A toy robot car's gear motor lies flat on a circuit board and has to be held there. Take the board's top as datum, midway between two M2 screw holes 18 mm apart, with y toward the wheel. The motor's can is 12 mm wide and 10 mm high, with rounded sides, and with its end cap runs from y −10.7 to 4.3. Beyond the open gearbox's rear plate (12 × 10 mm, front face at y 5.1) the next plate starts at y 7.6, and posts between them reach 5.3 mm from the centre line. The wheel pulls off its shaft at about 90 N, and the motor must stay put until then. A battery box rests on top and passes down 25 N from a hand. Screws are driven from below. 40,000 a year.

The part has to squeeze the can down and stop the motor from sliding out with the wheel. It is a moulded ABS bridge with 1.3 mm sides and a 1.3 mm roof. The channel is 9.8 mm high for a 10 mm can, so the feet start 0.2 mm off the board and the screws draw the roof onto the motor.

Two hooks reach 0.6 mm round the front of the rear plate, with 0.2 mm play, and stay clear of the posts. At 90 N each takes 45 N. On a wall 8.5 mm high that tapers from 1.3 mm thick at the foot to 1.1 at the top, 1.2 on average, that is 45 × 1.05 / 2.04 = 23 MPa in bending plus 4 in tension, which ABS bears.

The ears are 5 mm high, with hexagonal pockets for M2 lock nuts dropped in from above. The pockets cut into the bridge's sides and leave 0.9 mm of wall there. They measure 4.1 mm across flats at the floor, since the nut's upper limit is 4.0 mm and a full-size nut can jam on its way into a pocket with no play. The ends lean 3.5 degrees, so the core that forms the channel shuts cleanly on the cavity.

The model, in build123d:

```python
"""Motor clamp. Origin under the feet, midway between the screws; +y is toward the wheel."""

import math
from build123d import *

DRAFT = 1  # degrees, on the ears
RIB_DRAFT = 0.6  # degrees, on the bridge's sides, the channel, the nut traps and the hooks
RIB_SLOPE = math.tan(math.radians(RIB_DRAFT))
MOTOR_W = 12
MOTOR_H = 10
MOTOR_FACE_Y = 45.3
PLATES = ((0, 1), (-4.9, 0.8), (-8.2, 0.8))  # front face and thickness of each
M2_CLEAR = 2.2
CLAMP_W, CLAMP_L, CLAMP_ROOF = 14.8, 15, 1.3
CLAMP_NIP = 0.2  # the feet stand this far off the board until the screws draw the roof on the can
CLAMP_Y, CLAMP_SCREWS, CLAMP_END, CLAMP_LEAN = 32, 18, 4.2, 3.5
HOOK_H, HOOK_T, HOOK_REACH, HOOK_PLAY = 8.5, 1.2, 0.6, 0.2  # two hooks round the gearbox's rear plate keep the motor in when a wheel is pulled
EAR_W, EAR_R, EAR_H, NUT_SEAT = 7.6, 3.6, 5, 3.2
M2_NUT = (4, 1.6, 2, 2.2)
NUT_PLAY = 0.1  # across the trap's flats, so that a full-size nut drops in
CLAMP_H = MOTOR_H - CLAMP_NIP + CLAMP_ROOF


def clamp_channel():
    """The room for the motor's can, in the clamp's coordinates."""
    with BuildPart() as channel:
        with BuildSketch(Plane.XZ):
            half, waist, roof = MOTOR_W / 2, MOTOR_H / 2 + 1 - CLAMP_NIP, MOTOR_H - CLAMP_NIP
            Polygon((-half - waist * RIB_SLOPE, 0), (half + waist * RIB_SLOPE, 0), (half, waist), (half - 1.3, roof), (1.3 - half, roof), (-half, waist), align=None)
        extrude(amount=CLAMP_L, both=True)
    return channel.part


def clamp_length():
    """The room between the clamp's leaning ends."""
    with BuildPart() as room:
        with BuildSketch(Plane.YZ):
            with Locations((CLAMP_END, 0)):
                Trapezoid(CLAMP_L, CLAMP_H, 90 - CLAMP_LEAN, align=(Align.MAX, Align.MIN))
        extrude(amount=CLAMP_W, both=True)
    return room.part


with BuildPart() as clamp:
    with BuildSketch(Plane.XZ) as bridge:
        Trapezoid(CLAMP_W, CLAMP_H, 90 - RIB_DRAFT, align=(Align.CENTER, Align.MIN))
        fillet(bridge.vertices().group_by(Axis.Y)[-1], 0.6)
    extrude(amount=CLAMP_L, both=True)
    add(clamp_length(), mode=Mode.INTERSECT)
    with BuildSketch():
        RectangleRounded(CLAMP_SCREWS + 2 * EAR_R, EAR_W, EAR_R)
    extrude(amount=EAR_H, taper=DRAFT)
    with BuildSketch(Plane.XY.offset(NUT_SEAT)):
        with GridLocations(CLAMP_SCREWS, 0, 2, 1):
            RegularPolygon((M2_NUT[0] + NUT_PLAY) / 2, 6, major_radius=False, rotation=30)  # nut traps
    extrude(amount=MOTOR_H, taper=-RIB_DRAFT, mode=Mode.SUBTRACT)
    with GridLocations(CLAMP_SCREWS, 0, 2, 1):
        Hole(M2_CLEAR / 2)
    add(clamp_channel(), mode=Mode.SUBTRACT)
    with BuildSketch():  # hooks
        root, catch = CLAMP_END - 1, MOTOR_FACE_Y + PLATES[-1][0] + HOOK_PLAY - CLAMP_Y
        side, tip = (MOTOR_W + HOOK_PLAY) / 2, MOTOR_W / 2 - HOOK_REACH
        Polygon((side, root), (CLAMP_W / 2, root), (CLAMP_W / 2, catch + HOOK_T), (tip, catch + HOOK_T), (tip, catch), (side, catch), align=None)
        mirror(about=Plane.YZ)
    extrude(amount=HOOK_H, taper=RIB_DRAFT)

result = clamp.part
```
